At the back of a hand-indexed dividing head, a cover closes a 172 mm opening inside a 198 mm recess with four M6 threads on a 184 mm circle at 45°, and guides the lever's 70 mm journal, whose O-ring lies 13.5 mm behind the cover's seat. The lever, 20 mm wide and 24.5 to 36.5 mm behind that seat, rests at 44° (seen from the front, anticlockwise from the right) and swings up by 18, 33, 48, 63 or 93° between two 18 mm stop pins on a 75 mm radius, 21 mm tall, with M8 threads. One pin is fixed, 0.2 mm off the resting lever; the operator moves the other between its five places, on a DIN 508 nut for a 10 mm slot. A pin takes up to 400 N, coolant reaches the outside, and 1,000 are built a year.

The movable pin sets the thickness. It runs in a curved T-slot: 7.5 mm of throat, 7 mm for the nut's head and 3.5 mm of floor make 18 mm, which also covers the O-ring. Five seats, 18.5 mm wide and 1 mm deep, hold the pin by its edge, so 400 N doesn't rest on friction alone. One turn of the M8 thread lifts it 1.25 mm, clear of the seat. The closest seats are 19.6 mm apart, so they just stay separate. A 22 mm hole past the last seat lets cutter and nut in.

The pins stand on seats 17 mm behind the cover's own, so they reach 38 mm and cover the lever's full thickness. The fixed pin has a tapped hole.

I cut the 197 mm disc from S235 plate by laser, then mill slot, seats and bore, and blacken it. The bore's inner edge has a 1.5 mm chamfer to lead the O-ring in.

The part in CadQuery (millimetres):

```python
"""Rear cover. Its outer face, on z = 0, has the T-slot of the movable stop, with one seat for each division."""

from math import asin, cos, degrees, radians, sin
import cadquery as cq

EDGE = 1.5
CARRIER_JOURNAL = 70
COVER_D = 197
COVER_THICK = 18
COVER_CIRCLE = 184
STOP_R = 75
STOP_D = 18
STOP_M = 8
STOP_SEAT = (18.5, 1)
THROAT, HEAD_ROOM, SLOT_RUN, ENTRY_D, ENTRY_PAST = (10.5, 7.5), (16, 7), 7, 22, 18  # curved T-slot: widths, depths, and degrees past the end seats
DIVISIONS, OVERTRAVEL = (24, 12, 8, 6, 4), 3  # one seat each; 3 and 2 take two strokes
HOME_GAP = 0.2  # between the resting lever and the fixed pin
LEVER_ANGLE = 44
LEVER_WIDTH = 20
M6_CLEAR = 6.6


def polar(radius, angle):
    return radius * cos(radians(angle)), radius * sin(radians(angle))


def bolt_circle(diameter, count, start=0):
    return [polar(diameter / 2, start + 360 * k / count) for k in range(count)]


STOP_SIDE = degrees(asin((LEVER_WIDTH + STOP_D) / 2 / STOP_R))
HOME_PIN = polar(STOP_R, LEVER_ANGLE - STOP_SIDE - degrees(HOME_GAP / STOP_R))
STOP_ANGLES = [LEVER_ANGLE + 360 / n + OVERTRAVEL + STOP_SIDE for n in DIVISIONS]
STOP_SEATS = [HOME_PIN, *(polar(STOP_R, angle) for angle in STOP_ANGLES)]
SLOT_ENDS = (STOP_ANGLES[0] - SLOT_RUN, STOP_ANGLES[-1] + ENTRY_PAST)


def stop_slot(width, depth, z=0):
    start, end = SLOT_ENDS
    middle = (start + end) / 2
    inner, outer = STOP_R - width / 2, STOP_R + width / 2

    def tip(angle, direction):
        x, y = polar(STOP_R, angle)
        dx, dy = polar(width / 2, direction)
        return x + dx, y + dy

    return (
        cq.Workplane("XY", origin=(0, 0, z))
        .moveTo(*polar(inner, start))
        .threePointArc(polar(inner, middle), polar(inner, end))
        .threePointArc(tip(end, end + 90), polar(outer, end))
        .threePointArc(polar(outer, middle), polar(outer, start))
        .threePointArc(tip(start, start - 90), polar(inner, start))
        .close()
        .extrude(depth)
    )


throat, head_room = stop_slot(*THROAT), stop_slot(*HEAD_ROOM, z=THROAT[1])
entry = (
    cq.Workplane("XY")
    .pushPoints([polar(STOP_R, SLOT_ENDS[1])])
    .circle(ENTRY_D / 2)
    .extrude(THROAT[1] + HEAD_ROOM[1])
)
seats = cq.Workplane("XY").pushPoints(STOP_SEATS).circle(STOP_SEAT[0] / 2).extrude(STOP_SEAT[1])

cover = (
    cq.Workplane("XY")
    .circle(COVER_D / 2)
    .circle(CARRIER_JOURNAL / 2)
    .extrude(COVER_THICK)
    .faces(">Z")
    .edges(cq.selectors.RadiusNthSelector(0))
    .chamfer(EDGE)  # lead-in for the O-ring
    .faces(">Z")
    .workplane(origin=(0, 0, COVER_THICK))
    .pushPoints(bolt_circle(COVER_CIRCLE, 4, 45))
    .hole(M6_CLEAR)
    .pushPoints([HOME_PIN])
    .hole(STOP_M)
    .cut(throat)
    .cut(head_room)
    .cut(entry)
    .cut(seats)
)

result = cover
```
